We need the lid of a wheel hub's drum. It also holds one wheel bearing and the customer's brake disc. Heights start at the drum's face, outward positive.

The drum is 130 mm across with a 121 mm bore, 7 deep, and six M4 threads at radius 65. The bearing is 35 mm outside and fills +11.5 to +21.5 on a fixed 17 mm axle; a 17 x 25 x 4 shaft seal goes outside it. The disc bolts on with six M5 on a 44 mm circle at +25.5, centred by a 33.2 mm spigot 2 high. Inside, electrical parts rise to +0.4 and reach out to radius 51. The fork stands at +35.5.

Take 1,194 N sideways at the bearing and 300 N m from the brake when the wheel skids. It gets rain, mud and a hose, and must come off for service. 5,000 a year.

Bearing seat and brake threads compete for the same metal: the threads begin at radius 19.5 and the seat ends at 17.5, so 2 mm is left. That settles a boss with six lobes, 6.3 mm in radius, which put metal only round the bolts. Each M5 has 9.5 mm of thread; 300 N m is about 2,270 N a bolt, which a test must confirm.

It's die cast in A380 for the lobes and the cored pockets under them, which keep the walls even. Seats, flange and cone are turned.

A 120.96 mm spigot centres the lid in the drum. Its groove leaves 1.2 mm for a 1.5 mm O-ring, 20 % squeeze. Six ears carry countersunk M4 holes in a 3.5 mm flange. The wall is 3 mm, thickening to 5 round the boss, where the bearing's load comes in. The bearing's shoulder touches only its outer ring.

CAD program (CadQuery, mm):

```python
"""Cover. z = 0 is the drum's face; only COLLAR_Z, DRUM_Z and HUB_Z count from the wheel's middle plane, 43.5 further in."""

import math
import cadquery as cq

LEAD = 0.5
SLIP = 0.02  # play of a locating spigot or hub
BEARING_PRESS = 0.02
BEARING_LAND, BEARING_RELIEF, SEAL_LAND = 2, 1, 1  # the shoulder touches the outer ring only
COVER_BEARING = (17, 35, 10, 22.8)  # 6003: bore, outside, width, inner ring's shoulder
COVER_SEAL = (17, 25, 4)  # shaft, bore, width
COLLAR_Z = (37, 55)
DRUM_R, DRUM_Z = 65, 43.5
SPIGOT_D = 121
SPIGOT_H = 6
SCREWS = 6
SCREW_R = 65
EAR_R = 6
M4_CLEAR = 4.5
M4_HEAD = 8.4
SCREW_SUNK = 0.2
PITCH = {3: 0.5, 4: 0.7, 5: 0.8}  # ISO 261 coarse
HUB_Z = 71  # the lid's outer end
FLANGE_T, COVER_H, COVER_WALL = 3.5, 6.5, 3
CONE_R = (56.5, 51.5)
PAD_R, PAD_H = 31.7, 1  # left as cast round the boss, proud of the turned face
PAD_WALL = 5  # the wall thickens toward the boss
BOSS_R, BOSS_H, BOSS_BLEND = 22, 25.5, 1.5
LOBE_R, LOBE_AT, LOBE_TURN, LOBE_BLEND, LOBE_DRAFT = 6.3, 23, 4, 3, 1.5
BRAKE_HOLES, BRAKE_PCD, PILOT_D = 6, 44, 33.2  # six-bolt disc mount, M5
M5_TAP_DEPTH, M5_DRILL_DEPTH = 9.5, 12
LOBE_CORE_AT, LOBE_CORE_R, LOBE_CORE_Z = 24, 3.5, 10.3  # pockets under the lobes
COVER_SEAT = COLLAR_Z[1] - DRUM_Z
SPIGOT_INSIDE_R = 57
GROOVE_D, GROOVE_W, GROOVE_AT = 118.6, 2, -3  # O-ring 118 x 1.5


def outline(points):
    """A closed sketch through points; a third number rounds that corner."""
    sketch = cq.Sketch().polygon([p[:2] for p in [*points, points[0]]])
    for x, y, *corner in points:
        if corner:
            sketch = sketch.reset().vertices(cq.selectors.NearestToPointSelector((x, y, 0))).fillet(corner[0])
    return cq.Workplane("XZ").placeSketch(sketch.reset())


def tapped_hole(d, tapped, drilled):
    """A blind tapped hole below z = 0, with its countersink and the drill's point."""
    core = (d - PITCH[d]) / 2
    return outline(
        [(0, 0), (d / 2 + 0.2, 0), (d / 2, -0.2), (d / 2, -tapped), (core, -tapped), (core, -drilled), (0, -drilled - 0.6 * core)]
    ).revolve(360, (0, 0, 0), (0, 1, 0))


def bearing_bore(bearing, seal, floor, way):
    """The bearing's seat from its mouth, along way, to the shoulder, which falls away from the inner ring toward the seal."""
    r, mouth = (bearing[1] - BEARING_PRESS) / 2, floor - way * (bearing[2] + 1)
    return [(r + 1, mouth), (r, mouth + way), (r, floor), (r - BEARING_LAND, floor), (seal[1] / 2 - SEAL_LAND, floor + way * BEARING_RELIEF)]


def seal_bore(seal, face, inward):
    r, floor = seal[1] / 2, face + inward * seal[2]
    return [(r + LEAD, face), (r, face + inward * 2 * LEAD), (r, floor), (r - SEAL_LAND, floor)]


def brake_boss(height):
    """The six-lobed boss up to that height, with draft, blended into its pad."""
    foot = COVER_H + PAD_H
    grow = (BOSS_H - foot) * math.tan(math.radians(LOBE_DRAFT))
    lobes = (
        cq.Sketch()
        .circle(BOSS_R + grow)
        .parray(LOBE_AT, LOBE_TURN, 360, BRAKE_HOLES)
        .circle(LOBE_R + grow)
        .reset()
        .clean()
        .vertices()
        .filter(lambda v: v.Center().Length < LOBE_AT)
        .fillet(LOBE_BLEND)
        .reset()
    )
    boss = (
        cq.Workplane("XY", origin=(0, 0, foot))
        .placeSketch(lobes)
        .extrude(height - foot, taper=LOBE_DRAFT)
        .union(cq.Solid.makeCone(PAD_R + PAD_H, PAD_R, PAD_H, cq.Vector(0, 0, COVER_H)))
    )
    pad = boss.faces("|Z").faces(">Z[-2]").val()
    return boss.newObject(pad.innerWires()[0].Edges()).fillet(BOSS_BLEND)


def cover_inside():
    """The cover's cast inside, from the spigot's end to the mouth of the bearing seat."""
    under_pad = COVER_H + PAD_H - PAD_WALL
    return [(SPIGOT_INSIDE_R, -SPIGOT_H), (SPIGOT_INSIDE_R - 0.6, 0, 2), (CONE_R[1] - 0.8, COVER_H - COVER_WALL, 3), (PAD_R + 2, under_pad), (COVER_BEARING[1] / 2 + 1.5, under_pad, 3)]


def cover_bearing_bore():
    return bearing_bore(COVER_BEARING, COVER_SEAL, COVER_SEAT + COVER_BEARING[2], 1)


def cover_flange(low, high):
    """The flange with its six ears and its draft, between two heights."""
    flange = (
        cq.Sketch()
        .circle(DRUM_R + 0.2)
        .parray(SCREW_R, 0, 360, SCREWS)
        .circle(EAR_R + 0.2)
        .reset()
        .clean()
        .vertices()
        .filter(lambda v: v.Center().Length < DRUM_R + 1)
        .fillet(2)
        .reset()
    )
    return cq.Workplane("XY", origin=(0, 0, low)).placeSketch(flange).extrude(high - low, taper=3)


def lobe_cores():
    return (
        cq.Workplane("XY")
        .polarArray(LOBE_CORE_AT, LOBE_TURN, 360, BRAKE_HOLES)
        .circle(LOBE_CORE_R)
        .extrude(LOBE_CORE_Z, taper=4)
        .faces(">Z")
        .edges()
        .fillet(1)
    )


top, r = HUB_Z - DRUM_Z, (SPIGOT_D - 2 * SLIP) / 2
hole = tapped_hole(5, M5_TAP_DEPTH, M5_DRILL_DEPTH)
flange, boss, cores = cover_flange(0, FLANGE_T), brake_boss(BOSS_H), lobe_cores()

body = outline(
    [(0, -SPIGOT_H), (r - LEAD, -SPIGOT_H), (r, LEAD - SPIGOT_H), (r, 0), (CONE_R[0], FLANGE_T), (CONE_R[1], COVER_H), (0, COVER_H)]
).revolve(360, (0, 0, 0), (0, 1, 0))
inside = outline(
    [(0, -SPIGOT_H), *cover_inside(), *cover_bearing_bore(), *seal_bore(COVER_SEAL, top, -1)[::-1], (0, top)]
).revolve(360, (0, 0, 0), (0, 1, 0))
groove = (
    cq.Workplane("XZ")
    .moveTo((GROOVE_D + GROOVE_W) / 2, GROOVE_AT)
    .rect(GROOVE_W, GROOVE_W)
    .revolve(360, (0, 0, 0), (0, 1, 0))
)
brake_holes = (
    cq.Workplane("XY", origin=(0, 0, BOSS_H))
    .polarArray(BRAKE_PCD / 2, LOBE_TURN, 360, BRAKE_HOLES)
    .eachpoint(lambda loc: hole.val().moved(loc), True)
)

cover = (
    flange.union(body)
    .union(boss)
    .union(cq.Workplane("XY").circle(PILOT_D / 2).extrude(top))
    .faces(">Z")
    .edges()
    .chamfer(LEAD)
    .cut(inside)
    .cut(cores)
    .cut(groove)
)
cover = (
    cover.copyWorkplane(cq.Workplane("XY", origin=(0, 0, FLANGE_T)))
    .polarArray(SCREW_R, 0, 360, SCREWS)
    .cskHole(M4_CLEAR, M4_HEAD + 2 * SCREW_SUNK, 90)
    .cut(brake_holes)
)

result = cover
```
